- One of three gears that run between sun and ring in the drive of a powered knee.
- Sun: 14 teeth, module 0.4, profile shift +0.3. Ring: 112 teeth, with the shift that suits this gear.
- Datum: this gear's own axis, 12.6 mm from the sun's.
- It turns on a drawn-cup needle bearing, 8 mm outside and 8 long, pressed into it.
- Hardened thrust washers, 12 mm across, lie at both ends, 8.1 mm apart.
- The nearest faces of the carrier's posts lie 11.3 mm from the axis.
- Peak load: 333 N from the sun and 333 N from the ring, on opposite flanks, so each tooth is bent both ways.
- About 400 rpm on its pin, in grease.
- 60 a year.

Sun and ring settle the teeth: (112 − 14) / 2 = 49. A shift of −0.3 balances the sun's +0.3, so the axes stay 12.6 mm apart. The tips then lie at a radius of 10.1 mm, 1.2 clear of the posts.

The gear is 8 mm wide, as long as its bearing, and has 0.1 mm of end play between the washers. The load gives 333 / (8 x 0.4) = 104 MPa before the tooth's form factor of about 3, and it reverses at every turn. So I use 16MnCr5, hobbed and case-hardened, with ground end faces for the washers to run on.

The bore is 7.99 mm, a press fit that brings the thin bearing cup to size. Above it 5.2 mm of steel remain under the teeth, so the press does not distort them. A 0.3 mm lead-in at both ends lets the bearing go in from either side and still leaves the washers 1.7 mm of face.

The model, in CadQuery:

```python
"""Planet."""

import math
import cadquery as cq

LEAD_IN = 0.3
MODULE = 0.4
PLANET = 49
SHIFT = 0.3
BACKLASH = 0.04
PLANET_W = 8
PLANET_BORE = 7.99


def polar(r, angle):
    return (r * math.cos(math.radians(angle)), r * math.sin(math.radians(angle)))


def seat(d, depth):
    """A bore that goes down from z = 0, with a lead-in at both ends."""
    r = d / 2
    return (
        cq.Workplane("XZ")
        .polyline([(0, 0), (r + LEAD_IN, 0), (r, -LEAD_IN), (r, LEAD_IN - depth), (r + LEAD_IN, -depth), (0, -depth)])
        .close()
        .revolve(360, (0, 0), (0, 1))
    )


def flanks(teeth, shift, backlash, root, tip, steps=2):
    """For each tooth of a 20 degree involute gear, the points up one flank and down the other; a tooth lies on +x."""
    pressure = math.radians(20)
    base, involute = MODULE * teeth * math.cos(pressure), lambda a: math.tan(a) - a
    half = (math.pi / 2 + 2 * shift * math.tan(pressure) - backlash / MODULE) / teeth + involute(pressure)
    low = max(root, base)
    rise = [(d / 2, math.degrees(half - involute(math.acos(base / d)))) for d in (low + (tip - low) * k / steps for k in range(steps + 1))]
    rise = [(root / 2, rise[0][1])] * (root < base) + rise
    return [([polar(r, 360 * k / teeth - a) for r, a in rise], [polar(r, 360 * k / teeth + a) for r, a in rise[::-1]]) for k in range(teeth)]


def gear(teeth, shift, width):
    sides = flanks(teeth, shift, BACKLASH, MODULE * (teeth - 2.5 + 2 * shift), MODULE * (teeth + 2 + 2 * shift))
    profile = cq.Workplane("XY").moveTo(*sides[-1][1][-1])
    for up, down in sides:
        for point in up[:-2]:
            profile = profile.lineTo(*point)
        profile = profile.threePointArc(*up[-2:]).lineTo(*down[0]).threePointArc(*down[1:3])
        for point in down[3:]:
            profile = profile.lineTo(*point)
    return profile.close().extrude(width)


planet = gear(PLANET, -SHIFT, PLANET_W).cut(seat(PLANET_BORE, PLANET_W).translate((0, 0, PLANET_W)))

result = planet
```
